A frameless motor in a robot joint needs a housing for its stator. Take the back of the joint's reducer as height zero.

- **Below:** a flange with a 71 bore and its rim at height 11. Four M3 threads on a 77 circle, the first at 45° from x, take screws that come from above.
- **Stator:** 70 across, from height 14 to 32, bonded in. Its windings are 65 across and stand out 5 at each end.
- **Above:** an end plate with the rotor's rear bearing. It seats at height 40 and enters 1.5 deep with a 70 spigot. Two M3 studs, at x = ±33.8 and y = 12.3, reach 1 mm below height 40.
- **Plug:** the stator's socket, 10 wide, stands at x = 34 to 41, y = 0, above height 32.

Peak torque is 3.5 N m. The assembly passes through an 86 mm bore. We build 600 a year, two for each robot.

Stator and rear bearing must share one axis, so the stator and the end plate's spigot sit in a single bore turned in one setting. 6061 machines well and leads the winding's heat outward.

The bore is 70.05, which leaves a thin, even film for the adhesive. The bond has little to do: 3.5 N m is 100 N at the bore, spread over 3,960 mm². Below height 14 the bore narrows to 67. That shoulder sets the stator's height and still clears the 65 mm winding.

Outside I stay at 84 to pass the 86 bore. The wall is then 7 mm, and the long 3.4 holes on the 77 circle run down its middle with about 1.8 mm on each side. A 70.96 spigot, 3 long, enters the flange.

At the top, a 12 mm notch down to height 32 lets the socket out with 1 mm on each side. Two 4 mm reliefs, 2 deep, clear the stud ends.

The part in CadQuery (millimetres):

```python
"""Motor housing."""

import math
import cadquery as cq

CLEAR = {3: 3.4}
LEAD_IN = 0.5
SMALL_LEAD_IN = 0.3  # on the narrow edges
PLAY = 0.04  # a spigot is this much under its seat

PACK_D = 84
PACK_L = 40
PACK_JOINT = 11
PACK_PILOT = 71
STATOR_D = 70
STATOR_Z = 14
NOTCH_W = 12
NOTCH_FLOOR = 32


def polar(radius, angle, x=0, y=0):
    return x + radius * math.cos(math.radians(angle)), y + radius * math.sin(math.radians(angle))


READER_SPOTS = [polar(36, 20), polar(36, 160)]

bottom = PACK_JOINT - 3
pilot_r = (PACK_PILOT - PLAY) / 2
pack_r = PACK_D / 2
seat_r = (STATOR_D + 0.05) / 2
bore_r = (STATOR_D - 3) / 2

# half section (radius, z), with its chamfers
HOUSING = [
    (pilot_r - SMALL_LEAD_IN, bottom),
    (pilot_r, bottom + SMALL_LEAD_IN),
    (pilot_r, PACK_JOINT),
    (pack_r - LEAD_IN, PACK_JOINT),
    (pack_r, PACK_JOINT + LEAD_IN),
    (pack_r, PACK_L - LEAD_IN),
    (pack_r - LEAD_IN, PACK_L),
    (seat_r + LEAD_IN, PACK_L),
    (seat_r, PACK_L - LEAD_IN),
    (seat_r, STATOR_Z),
    (bore_r + SMALL_LEAD_IN, STATOR_Z),
    (bore_r, STATOR_Z - SMALL_LEAD_IN),
    (bore_r, bottom + SMALL_LEAD_IN),
    (bore_r + SMALL_LEAD_IN, bottom),
]

housing = cq.Workplane("XZ").polyline(HOUSING).close().revolve(360, (0, 0), (0, 1))

# flange holes
housing = (
    housing.copyWorkplane(cq.Workplane("XY", origin=(0, 0, PACK_L)))
    .polarArray(77 / 2, 45, 360, 4)
    .circle(CLEAR[3] / 2)
    .cutBlind(-(PACK_L - PACK_JOINT))
)

# for the ends of the two M3 studs
housing = (
    housing.copyWorkplane(cq.Workplane("XY", origin=(0, 0, PACK_L)))
    .pushPoints(READER_SPOTS)
    .circle(4 / 2)
    .cutBlind(-2)
)

# notch for the stator's socket
notch = cq.Workplane("XY", origin=(PACK_D / 2, 0, NOTCH_FLOOR)).box(
    20, NOTCH_W, PACK_L, centered=(True, True, False)
)

result = housing.cut(notch)
```
